This arm carries the right rear motor of a quadcopter, which pulls up with 18 N. Origin on the rotor axis, x outward along the arm, z up, sizes in mm.

- Motor: four M3 screws on a 16 circle, at 45° to the arm. A 6 mm screw head turns at the centre. The motor's bell is 29.5 across and needs protection in a crash.
- Body: one M3 screw at x = -109.5, between two plates 6 apart. A fixed finger there, 5 wide with a round tip, points outward. Its tip is at x = -118.5 and its shoulders at x = -123.63.
- Brace: it shares the motor screw at (-5.66, -5.66) and leaves toward the body, 36.6° off the arm's line on the -y side. Its end is 6.8 wide and fills the lower 3 of the arm's height. From 6 beyond the screw it is full height.

Three motor leads, 5.3 wide together, lie on top. 500 a year.

The plates fix the thickness at 6 mm. I rout the arm from phenolic laminate, underside up, so that the recess for the brace is cut in the same set-up. The laminate stands in for woven carbon plate, which our router can't take; only a carbon arm may fly.

The root is 14 mm wide, forked with 0.15 mm of play round the finger. At the screw, with the full lever and no help from the brace, the stress is 18 × 109.5 / (10.8 × 6² / 6) = 30 MPa, which the laminate takes. The bending falls toward the motor, so the arm tapers to 10.8 mm at its neck. That still covers the leads and leaves less in the propeller's stream.

Outboard of the motor, three lobes reach 3 to 4 mm beyond the bell, so a knock from outside meets the arm first.

The brace's recess is 3 mm deep with 0.1 mm of play. The arm's upper half runs on over it, so the shared screw hole stays closed. At the brace's full-height shoulder the arm ends square, with 0.2 mm of gap.

The part in build123d (millimetres):

```python
"""Right rear arm."""

import math
from build123d import *

ARM_T = 6
MOTOR = {"front": (105, -40.5), "rear": (95, 107.5)}  # rotor axes on the left side
EAR = {"front": (26.5, -25), "rear": (26, 22.5)}  # arm screws
ARM_LENGTH = {k: math.dist(MOTOR[k], EAR[k]) for k in MOTOR}
ARM_ANGLE = {k: math.degrees(math.atan2(MOTOR[k][1] - EAR[k][1], MOTOR[k][0] - EAR[k][0])) for k in MOTOR}
ROOT_HALF, NECK_HALF, NECK_AT = 7, {"front": 4.4, "rear": 5.4}, 20
ROOT_BACK, KEY_R, KEY_DEPTH, KEY_PLAY = 14, 2.5, 5, 0.15  # forked root on a finger of the interlock
CORNER_R = 1.5
M3_CLEAR = 3.2
MOTOR_PCD, SHAFT_CLEAR = 16, 6.6  # FPV motor mount 16 x 16: four M3 on a 16 mm circle
MOTOR_HOLES = [(sx * MOTOR_PCD / 2 * math.sqrt(0.5), sy * MOTOR_PCD / 2 * math.sqrt(0.5)) for sx, sy in ((1, 1), (-1, 1), (-1, -1), (1, -1))]
PAD_LOBES = [(-7, 7.3, 3.5), (-1.7, 10.5, -2), (10.8, 12, 2.8), (14.8, 5.5, -2), (15.3, 0, 2.5)]  # crash lobes round the bell
TAIL_POST = (14, 88)
BRACE_R = 3.4
LAP_L, LAP_T, LAP_PLAY = 6, ARM_T / 2, 0.1  # half lap of brace and rear arm
WRAP_FROM = 10


def belt(circles):
    """A face bounded by arcs (x, y, r) and their tangents, anticlockwise; a negative r is a hollow."""
    def touch(c, a):
        return c[0] + c[2] * math.sin(a), c[1] - c[2] * math.cos(a), 0

    pairs = list(zip(circles, circles[1:] + circles[:1]))
    ways = [math.atan2(b[1] - a[1], b[0] - a[0]) + math.asin((a[2] - b[2]) / math.dist(a[:2], b[:2])) for a, b in pairs]
    edges = []
    for (a, b), came, goes in zip(pairs, ways[-1:] + ways, ways):
        sweep = (goes - came) % math.tau if a[2] > 0 else -((came - goes) % math.tau)
        if a[2]:
            edges.append(Edge.make_three_point_arc(touch(a, came), touch(a, came + sweep / 2), touch(a, goes)))
        edges.append(Edge.make_line(touch(a, goes), touch(b, goes)))
    return Face(Wire(edges))


def on_arm(kind, u, v):
    """A point of a left arm: u outward from its rotor axis, v across."""
    a = math.radians(ARM_ANGLE[kind])
    return MOTOR[kind][0] + u * math.cos(a) - v * math.sin(a), MOTOR[kind][1] + u * math.sin(a) + v * math.cos(a)


BRACE_END = on_arm("rear", *MOTOR_HOLES[1])  # the brace shares a motor screw
BRACE_ANGLE = math.degrees(math.atan2(BRACE_END[1] - TAIL_POST[1], BRACE_END[0] - TAIL_POST[0]))


def arm_outline(kind, pad):
    root, slot = -ARM_LENGTH[kind] - ROOT_BACK, KEY_R + KEY_PLAY
    side = [(root + CORNER_R, slot + CORNER_R, CORNER_R), (root + CORNER_R + 0.2, ROOT_HALF - CORNER_R, CORNER_R), (WRAP_FROM - ARM_LENGTH[kind] - 2, ROOT_HALF - 20, 20)]
    neck = (-NECK_AT, NECK_HALF[kind] + 5, -5)
    return belt([(root + KEY_DEPTH - KEY_R, 0, -slot)] + [(x, -y, r) for x, y, r in side + [neck] + PAD_LOBES] + (side + pad)[::-1])


def make_arm(kind, pad, lap=None):
    with BuildPart() as arm:
        with BuildSketch():
            add(arm_outline(kind, pad))
            Circle(SHAFT_CLEAR / 2, mode=Mode.SUBTRACT)
            with Locations((-ARM_LENGTH[kind], 0), *MOTOR_HOLES):
                Circle(M3_CLEAR / 2, mode=Mode.SUBTRACT)
        extrude(amount=ARM_T)
        if lap:
            extrude(lap, LAP_T, dir=(0, 0, 1), mode=Mode.SUBTRACT)
    return arm.part


def on_brace(along, across):
    """A point of the left rear arm, measured from the shared motor screw toward the tail."""
    a, (x, y) = math.radians(180 + BRACE_ANGLE - ARM_ANGLE["rear"]), MOTOR_HOLES[1]
    return x + along * math.cos(a) + across * math.sin(a), y + along * math.sin(a) - across * math.cos(a)


def arm_lap():
    (x, y), r = MOTOR_HOLES[1], BRACE_R + LAP_PLAY
    return belt([(x, y, r), (x, PAD_LOBES[1][1], r), (*on_brace(LAP_L + 1, 0), r)])


def make_rear_arm():
    """The brace laps under the inner side lobe, which ends square at the brace's shoulder; one motor screw passes through both."""
    end, neck = LAP_L - 2 * LAP_PLAY, (-NECK_AT, NECK_HALF["rear"] + 5, -5)
    return make_arm("rear", [neck, (*on_brace(end + CORNER_R, -3.85), -CORNER_R), (*on_brace(end - 2, 1.5), 2)] + PAD_LOBES[1:-1], arm_lap())


result = mirror(make_rear_arm(), Plane.XZ)
```
